- Seals the gap between a mower's chassis floor and the cutter motor's cup, which rises and falls through it.
- All heights are from the floor's top face, on the cutter's axis.
- Floor: 4 mm thick, with a 102 mm hole.
- Cup: 70 mm outside. Its lower edge is 35 mm down at the middle setting and travels 20 mm each way.
- Top end: a ring is screwed down on the floor's top face; its groove spans 105.2 to 113.6 mm in diameter and is 2.6 mm deep. Inside the groove the ring stands 1.4 mm clear of the floor, which leaves room for a flange from the groove to the hole.
- Bottom end: a shield is screwed up against the cup; its groove spans 63.1 to 73.4 mm and is 2.6 mm deep.
- It must not push the cutter noticeably; the height is set by hand.
- Splashed with wet clippings, hosed, outdoors.
- 20,000 a year.

The travel of 40 mm sets the folds. At the lowest setting the wall has to bridge about 54 mm from the hole to the cup. Measured along its folds it is about 74 mm long, so it mostly unfolds and stretches only a little.

At the highest setting only 11 mm remain between the cuff and the floor's top face. The five sloping walls, 1.2 mm each, stack to 6 mm. Their outside is 100.4 mm across, so they can draw up into the 102 mm hole; how freely they do so is to be tested.

EPDM stands weather and water, and a thin wall folds with little force. It is moulded over a core, with two jaws for the folds, and blown off with air.

Each end has a bead 3.3 mm high. In a 2.6 mm groove it is squeezed by 21%, which seals without glue or a hose clip. The lower cuff is 69.2 mm inside and grips the 70 mm cup lightly during assembly.

The model, in FreeCAD:

```python
"""Bellows, drawn about the cutter's axis at the middle setting. z = 0 is the ground, 100 mm below the floor's top face."""

import FreeCAD as App
import Part
from FreeCAD import Vector


def turned(profile):
    """A profile of (radius, z) revolved about an upright axis."""
    pts = [Vector(r, 0, z) for r, z in profile]
    face = Part.Face(Part.makePolygon(pts + pts[:1]))
    return face.revolve(Vector(0, 0, 0), Vector(0, 0, 1), 360)


FLOOR_Z = 96
TUB_WALL = 4


def folds(line, wall):
    """A bellows whose wall follows a line of (radius, z)."""
    pts = [Vector(*p) for p in line]
    sides = [Vector(0, 0, 1).cross(b - a).normalize() for a, b in zip(pts, pts[1:])]
    shifts = [(a + b) * (wall / 2 / (1 + a.dot(b))) for a, b in zip(sides[:1] + sides, sides + sides[-1:])]
    return turned([tuple(p + s)[:2] for p, s in zip(pts, shifts)] + [tuple(p - s)[:2] for p, s in zip(pts[::-1], shifts[::-1])])


BELLOWS_WALL = 1.2
BEAD_HIGH = 3.3
CUP_Z = 65
CUP_R = 35
GUIDE_Z = FLOOR_Z + TUB_WALL


def bellows_line():
    """From the upper bead through five folds to the cuff, which is stretched over the cup."""
    top, cuff, cuff_top = GUIDE_Z + BELLOWS_WALL / 2, CUP_R - 0.4 + BELLOWS_WALL / 2, CUP_Z + 4
    pitch = (FLOOR_Z - 1 - cuff_top) / 5
    waves = [(38.5 if k % 2 else 49.6, FLOOR_Z - 1 - k * pitch + crest) for k in range(5) for crest in (0.7, -0.7)][1:]
    return [(54, top), (49.6, top), *waves, (cuff, cuff_top), (cuff, CUP_Z - 1)]


def bead(inner, outer, foot, rise):
    ring = turned([(inner, foot), (outer, foot), (outer - 0.35, foot + rise), (inner + 0.35, foot + rise)])
    rims = [e for e in ring.Edges if abs(e.CenterOfMass.z - foot - rise) < 0.01]
    return ring.makeFillet(0.6, rims)


bellows = folds(bellows_line(), BELLOWS_WALL)
bellows = bellows.fuse([bead(53.1, 56.3, GUIDE_Z, BEAD_HIGH), bead(CUP_R - 2.8, CUP_R + 1, CUP_Z, -BEAD_HIGH)])

result = bellows.removeSplitter()
Part.show(result)
```
